Please draw the bracket for the front pivots of a lifting linkage under a cleaning robot. The linkage carries the squeegee, and there is one bracket on each side of it: 600 a year.

Datum: rear face of a 4.8 mm cross plate, y rearward, z from the floor. The cross plate reaches from z = 150 up to the chassis, whose underside is at z = 205. The pivots, shoulder screws with M6 threads, lie at y = 14.2, z = 115 and 165. Behind y = 59 the space belongs to the moving carrier. Nearer still are the webs that join the arms of the two sides: with the arms level, the front upper edge of each web lies 20 mm behind its pivots and 26 above them. At the foot of a ramp the arms rise to 10.9 degrees, which brings the webs forward to y = 29.

The worst load is a person's foot on the raised squeegee, 700 N, 221 mm behind the lift's actuator. The arms hold that moment over their 50 mm of height, so each bracket sees about 1,550 N rearward at the upper pivot and as much forward at the lower. Dirty water drips on it.

The lower pivot hangs 35 mm below the cross plate, and that free end decides the part. I make it a plain upright plate of mild steel, 6.35 thick and 28 wide, laser-cut. At the cross plate's lower edge 1,550 N x 35 mm gives 54 N m, and 54,000 / (6.35 x 28.2² / 6) = 64 MPa. That leaves ample reserve against 235.

The width puts 14 mm of steel behind the pivots' centres, and there is no room for more: with the arms at their highest, the webs' edges come to 20 cos 10.9° - 26 sin 10.9° = 14.7 mm behind the pivots. That leaves 0.7 mm, so the rear edge must not be moved back. The thickness gives M6 six turns, so no nut is needed on the inner side. Both threads are tapped after welding, in line with the other bracket, because the arms of the two sides share their axes.

The plate is welded along the cross plate and under the chassis, with one tab into each to set its place. Powder coat on the finished weldment keeps the wet off.

CAD program (FreeCAD, mm):

```python
"""Squeegee hanger, drawn flat: x is the brief's y less 134.24, y is the brief's z, and the thickness runs along z."""

import FreeCAD as App
import Part
from FreeCAD import Vector

T5 = 4.76
T6 = 6.35
CHASSIS_Z = 205
CROSS_Y = -139
TAB_W = 12
TAB_SINK = 0.5
WIPER_HANGER_TAB = (-120, 178)
WIPER_PIVOT_Y = -120
WIPER_PIVOTS = (115, 165)


def both(points):
    """A half outline and its mirror image."""
    return [*points, *((-x, y) for x, y in reversed(points))]


def pierced(plate, diameter, centres):
    """A plate with openings. Holes of 3, 4, 5, 6 and 8 are tapped."""
    for x, y in centres:
        plate = plate.cut(Part.makeCylinder(diameter / 2, T6 + 2, Vector(x, y, -1)))
    return plate


def tabbed(plate, *edges):
    """A plate with tabs: (the way they point, the thickness that they enter, their roots)."""
    for angle, t, roots in edges:
        points = both([(TAB_W / 2, -2), (TAB_W / 2, t - TAB_SINK - 0.8), (TAB_W / 2 - 0.8, t - TAB_SINK)])
        profile = Part.makePolygon([Vector(x, y, 0) for x, y in points + points[:1]])
        tab = Part.Face(profile).extrude(Vector(0, 0, T6))
        for x, y in roots:
            place = App.Placement(Vector(x, y, 0), App.Rotation(Vector(0, 0, 1), angle - 90))
            plate = plate.fuse(tab.transformed(place.toMatrix()))
    return plate.removeSplitter()


def flat_squeegee_hanger():
    front, rear, low = CROSS_Y + T5, WIPER_PIVOT_Y + 14, WIPER_PIVOTS[0] - 12
    plate = Part.makeBox(rear - front, CHASSIS_Z - low, T6, Vector(front, low, 0))
    corners = [e for e in plate.Edges
               if abs(e.CenterOfMass.z - T6 / 2) < 0.01 and e.CenterOfMass.y < low + 0.01]
    plate = plate.makeFillet(8, corners)
    plate = tabbed(plate, (90, T5, [(WIPER_HANGER_TAB[0], CHASSIS_Z)]), (180, T5, [(front, WIPER_HANGER_TAB[1])]))
    return pierced(plate, 6, [(WIPER_PIVOT_Y, z) for z in WIPER_PIVOTS])


result = flat_squeegee_hanger()
Part.show(result)
```
